Insulate the side of a refrigerated bath at -50 °C in a room at 30 °C. The cooling unit moves about 80 W, and we can give away some 25 W of that through your part.

Datum: the bath's vertical axis and the cabinet floor. The bath vessel carries a copper coil that reaches 103.6 mm radius. Below it, a foam block of 104 mm radius stands on the floor. The vessel's flange, 112 mm in radius, has its underside 252 mm above the floor and should rest on your part.

The coil's two ends are 8 mm tubes. They leave on the same side, one above the other, and stick out to 147 mm from the axis. Each swings out of the coil in a bend, one from the left and one from the right, and passes 104 mm radius from about 21 mm beside the line on which they leave. They are already there when your part goes on.

Screw ends on the mains box come within 129 mm of the axis. Everything else is further away, except pipe lagging that is cut to meet your part. Each of the 300 machines a year takes one.

A closed tube could not pass over the coil's ends, so the insulation is a flat foam sheet wrapped once around the coil. It is laser cut to length and needs no mould.

Thickness is set between heat and room. At 20 mm, with a conductivity of 0.035 W/m K, the leak is 2π × 0.035 × 0.252 × 80 / ln(124/104) = 25 W, as allowed. The outside then lies at 124 mm radius, 5 mm from the screw ends on the mains box. A 25 mm sheet would touch them.

The bore of 104 mm radius clears the coil's turns by 0.4 mm and fits round the foam block, so no open gap remains at the bottom. The height of 252 mm fills the space from floor to flange and supports the flange.

The seam stays 3° open, 5.4 mm at the bore. The 8 mm tubes leave through it and press the soft foam aside. Their bends also dent the bore beside the seam, about 3 mm deep at 10 mm from its middle and 10 mm deep at 5 mm. The seam is then taped.

The model, in CadQuery:

```python
"""Trap sleeve, about the bath's axis.

z = 0 is the top of the cabinet's deck, 258 mm above the cabinet floor:
the sleeve stands from z = -258 to z = -6. Its seam faces +X.
"""

import cadquery as cq

T = 2
BASE = 15  # height of the feet
FLOOR = BASE + T
DECK = BASE + 260
WELL_TOP = -T - 3
SLEEVE_R = 104
SLEEVE_T = 20
SLEEVE_GAP = 3
SLEEVE_H = DECK - FLOOR + WELL_TOP - 1

sleeve = (
    cq.Workplane("XZ")
    .moveTo(SLEEVE_R, FLOOR - DECK)
    .rect(SLEEVE_T, SLEEVE_H, centered=False)
    .revolve(360 - SLEEVE_GAP, (0, 0, 0), (0, 1, 0))
    .rotate((0, 0, 0), (0, 0, 1), SLEEVE_GAP / 2)
)

result = sleeve
```
